Behind the brush opening of a robot vacuum, crumbs that the roller misses slip away under the machine. A lip there should hold them until the roller picks them up.

- The brush guard's underside is 3 mm above the floor. It has a slot for the lip, 1.6 mm wide, 1.2 mm deep and 150.2 mm long, parallel to the roller and 19 mm behind its axis.
- The guard rides on a module that follows the floor. The module swings about a pivot 63 mm ahead of the slot and rests only on the roller's bristles and blades. Its stop lets it sink 1.5° below the place where the 3 mm are measured, and the slot sinks 1.65 mm with it.
- The robot drives at 0.29 m/s, mostly forward, and its two wheels together push with 8 N at their rated torque. The lip must give way to rugs and sills and must not scratch or squeal on hard floors.
- It meets grit and damp.
- 500,000 a year are needed.

The lip must nearly close a 3 mm gap and still fold over whatever comes. I use a flat strip of EPDM rubber, die-cut from sheet, which needs no mould.

The strip is 4 mm high. With 1.2 mm of that in the slot, 2.8 mm hangs down and ends 0.2 mm above a hard floor. That stops crumbs, and at this height the edge doesn't drag. But the module doesn't stay at this height: between a bristle strip and a blade nothing holds the roller up, and the module sinks on to the lip, which then drags, wears and can squeal. So I ask the guard's designer for a rounded acetal skid beyond each end of the slot, 3 mm high and ramped in front and behind, to carry the module. Until the guard has them, the lip drags.

A strip that fills the 1.6 mm slot, 1.5 mm thick, is too stiff to fold over a sill. With 2.8 mm free and a modulus of about 4 MPa, each millimetre that its whole edge is pushed back takes 3 × 4 × (150 × 1.5³ / 12) / 2.8³ = 23 N, and the wheels have 8 N. At 0.5 mm thick it takes 0.9 N. So the strip is 0.5 mm thick. The slot is too wide to hold that upright, and I ask the guard's designer to narrow it to 0.6 mm about the same middle.

At 0.5 mm thick and 150 mm long, it drops into the narrowed slot with 0.1 and 0.2 mm to spare. A slot only 1.2 mm deep can't hold rubber by squeeze against a rug's pull, so the strip is glued in, and the play leaves room for the glue.

CAD program (FreeCAD, mm):

```python
"""Guard lip, drawn lying flat about its own middle: length along X, height along Y (+Y goes into the slot), thickness up from Z = 0."""

import FreeCAD as App
import Part
from FreeCAD import Vector

LIP_X = (3.5, 4)  # thin enough to fold over a sill; the guard's slot is to be 0.1 wider
LIP_SIZE = (150, 4)
size = (*LIP_SIZE, LIP_X[1] - LIP_X[0])

result = Part.makeBox(size[0], size[1], size[2], Vector(-size[0] / 2, -size[1] / 2, 0))
Part.show(result)
```
